- Joins an air cylinder's rod to the pin of a toggle clamp, and is the linkage's stop at the locked end.
- Datum: the pin's axis. The pin is 13.97 mm and crosses the direction of travel.
- Rod: M12 × 1.25, 16 mm long, tightened to 35 N m. Its shoulder is 38 mm behind the pin, and its axis 2 mm nearer the track than the pin's.
- On the pin, from 4.1 mm each side of the middle: a link with a 10 mm end radius, then, from 9 mm, a roller of 13 mm radius.
- Room behind: a channel from 11.5 mm below the pin's axis to 13.2 mm above.
- The stop wall is 13.5 mm ahead of the pin when locked. The corner at its foot has a 5.5 mm radius and its floor is 15.3 mm below the pin.
- In that wall, centred 2 mm below the pin's axis: an 8 mm hole for the release pin, which is tapped against the nose to unlock the clamp by hand.
- Thrust up to 1.9 kN either way; the track takes the side load. Greased.
- 1,500 a year.

The thrust is small, but the nose meets a steel wall at every stroke, so I use heat-treated 42CrMo4 bar. The body is turned to 22 mm, which clears the channel's floor by 0.5 mm. The tongue, the pin's hole and the rod's thread follow on the mill.

The tongue is 8 mm thick and leaves 0.1 mm to each link. It starts 14 mm behind the pin, so the full round body stays 1 mm clear of the rollers. The pin slips into a 14 mm hole.

The rod's thread is drilled 2 mm off the body's centre, as the two axes require. The offset adds 1,900 N × 2 mm = 3.8 N m of bending to the rod. The thread is 18.5 mm deep for the rod's 16 mm, and the drill's point stops 1 mm short of the tongue.

A 5.5 mm bevel leaves a flat nose 11 mm across. Without it, the lower edge would touch the corner's radius before the nose met the wall. The nose, 8 mm thick like the tongue, overlaps the release pin's hole and lands on the 31 mm² around it: 1,900 N / 31 mm² = 61 MPa, which is little for this steel.

CAD program (build123d, mm):

```python
"""Rod end. The roller pin lies along y at the origin; the rod comes from -z, off the centre toward the track, which lies below the pin, at -x."""

from math import radians, tan
from build123d import *

DRILL_POINT = 140
LEAD = 0.5  # lead-in chamfer
ROLLER_Y = 2  # the rollers run beside the rod's line, which leaves room for the track plate
EYE_D = 14
WEB_T = 8
ROD_END_D, ROD_END_L, TONGUE_L, ROD_END_NOSE, ROD_END_BEVEL = 22, 38, 14, 13.5, 5.5
ROD_M = 12
ROD_DRILL = 10.8
ROD_END_THREAD, ROD_END_DEPTH = 18.5, 21


def section(points):
    """Half a section through the z axis, from (diameter, z)."""
    with BuildSketch(Plane.XZ) as sketch:
        Polygon(*[(d / 2, z) for d, z in points], align=None)
    return sketch.sketch


def turned(points):
    with BuildPart() as part:
        revolve(section(points), Axis.Z)
    return part.part


def hole(*steps, mouth=0, point=True):
    """A hole down from z = 0: steps of (diameter, depth), a 90 degree mouth and the drill's point."""
    first, (last, depth) = steps[0][0], steps[-1]
    mouth = mouth or first + 2 * LEAD
    points, top = [(0, 1), (mouth + 2, 1)], -(mouth - first) / 2
    for d, deep in steps:
        points += [(d, top), (d, -deep)]
        top = -deep
    tip = last / 2 / tan(radians(DRILL_POINT / 2)) if point else 0
    return turned([*points, (0, -depth - tip)])


def rims(shape, d):
    return shape.edges().filter_by(GeomType.CIRCLE).filter_by(lambda edge: abs(2 * edge.radius - d) < 0.01)


with BuildPart() as end:
    revolve(section([(0, -ROD_END_L), (ROD_END_D - 2 * LEAD, -ROD_END_L), (ROD_END_D, LEAD - ROD_END_L),
                     (ROD_END_D, ROD_END_NOSE - ROD_END_BEVEL), (ROD_END_D - 2 * ROD_END_BEVEL, ROD_END_NOSE),
                     (0, ROD_END_NOSE)]), Axis.Z)
    with Locations(Location((-ROLLER_Y, 0, -ROD_END_L), (180, 0, 0))):
        add(hole((ROD_M, ROD_END_THREAD), (ROD_DRILL, ROD_END_DEPTH), mouth=ROD_M + LEAD), mode=Mode.SUBTRACT)
    with Locations((0, 0, -TONGUE_L)):
        with GridLocations(0, WEB_T + ROD_END_D, 1, 2):
            Box(ROD_END_L, ROD_END_D, ROD_END_L, align=(Align.CENTER, Align.CENTER, Align.MIN), mode=Mode.SUBTRACT)
    with Locations(Plane.XZ):
        Hole(EYE_D / 2)
    chamfer(rims(end.part, EYE_D).sort_by(Axis.Y)[-1], LEAD)

result = end.part
```
